A cap is stretched over a press's table by pulling its strap down at the back. Design the rocking arm that does it.

Datum: the axle on which it rocks; x to the rear, y across, z down, in mm.
- Two steel lugs, 3 thick and 14 square, turn on the axle at y ±34.5. The arm is welded under their lower edges, at z 7.
- It straddles a support 62 wide.
- At the rear it presses on the strap from both sides, 55 to 60 behind the axle, and leaves a gap in the middle.
- In front, a spring hooks on at the middle, about 47 ahead of the axle, and pulls with up to 41 N. The hook's opening is just under 10. The operator pushes the same place down to free the cap.
- It rocks by 49°.
- Nothing may snag cloth or fingers.
- Yearly need: 400.

Round rod has no sharp edges along its length and bends into the whole arm in one piece. I take S235, 5 mm in diameter, bent cold and zinc plated after the lugs are welded on.

The two side arms run at y ±34.5, under the lugs, and pass the support with 1 mm to spare at each side. Behind, at x 58, both ends turn inward as hooks and stop 13 mm apart. Ends cut square have sharp rims that can snag the strap or a finger, so both rims are rounded to a radius of 1.5 mm before the arm is plated. In front, the arms converge in a bow with a 16 mm radius, so the spring's hook settles in the middle.

The other bends have an 8 mm radius on the centre line. Inside, that is 5.5 mm, just over the rod's diameter, which mild steel takes without cracking.

The spring's 41 N at 47 mm is shared by two arms: 41 × 47 / (2 × 12.3) = 78 MPa at most, so the rod stays straight in use.

The model, in CadQuery:

```python
"""Tension rod. Its centre line lies at z = 0, which is 9.5 below the axle."""

from math import cos, radians, sin, tan
import cadquery as cq

ROD_D = 5
ROD_R = 8
END_R = 1.5  # rounds the rims of both ends, which touch strap and fingers
ROD_Y = 34.5
ROD_REAR, ROD_HOOK, ROD_SHOULDER, ROD_BOW, BOW_R = 58, 28, 26, 55, 16
BOW_TIP = ROD_SHOULDER + ROD_Y / tan(radians(ROD_BOW))

# distances from the corners to the ends of their arcs
shoulder = ROD_R * tan(radians(ROD_BOW / 2))
bow = BOW_R * tan(radians(90 - ROD_BOW))
dx, dy = cos(radians(ROD_BOW)), sin(radians(ROD_BOW))

side = [
    (ROD_REAR, ROD_Y - ROD_HOOK),
    (ROD_REAR, ROD_Y - ROD_R),
    (ROD_REAR - ROD_R, ROD_Y),
    (-ROD_SHOULDER + shoulder, ROD_Y),
    (-ROD_SHOULDER - shoulder * dx, ROD_Y - shoulder * dy),
    (-BOW_TIP + bow * dx, bow * dy),
]
other = [(x, -y) for x, y in reversed(side)]

path = (
    cq.Workplane("XY")
    .moveTo(*side[0])
    .lineTo(*side[1])
    .tangentArcPoint(side[2], relative=False)
    .lineTo(*side[3])
    .tangentArcPoint(side[4], relative=False)
    .lineTo(*side[5])
    .tangentArcPoint(other[0], relative=False)
    .lineTo(*other[1])
    .tangentArcPoint(other[2], relative=False)
    .lineTo(*other[3])
    .tangentArcPoint(other[4], relative=False)
    .lineTo(*other[5])
    .wire()
)

result = (
    cq.Workplane("XZ", origin=(ROD_REAR, ROD_Y - ROD_HOOK, 0))
    .circle(ROD_D / 2)
    .sweep(path)
    .faces("%PLANE")
    .edges()
    .fillet(END_R)
)
```
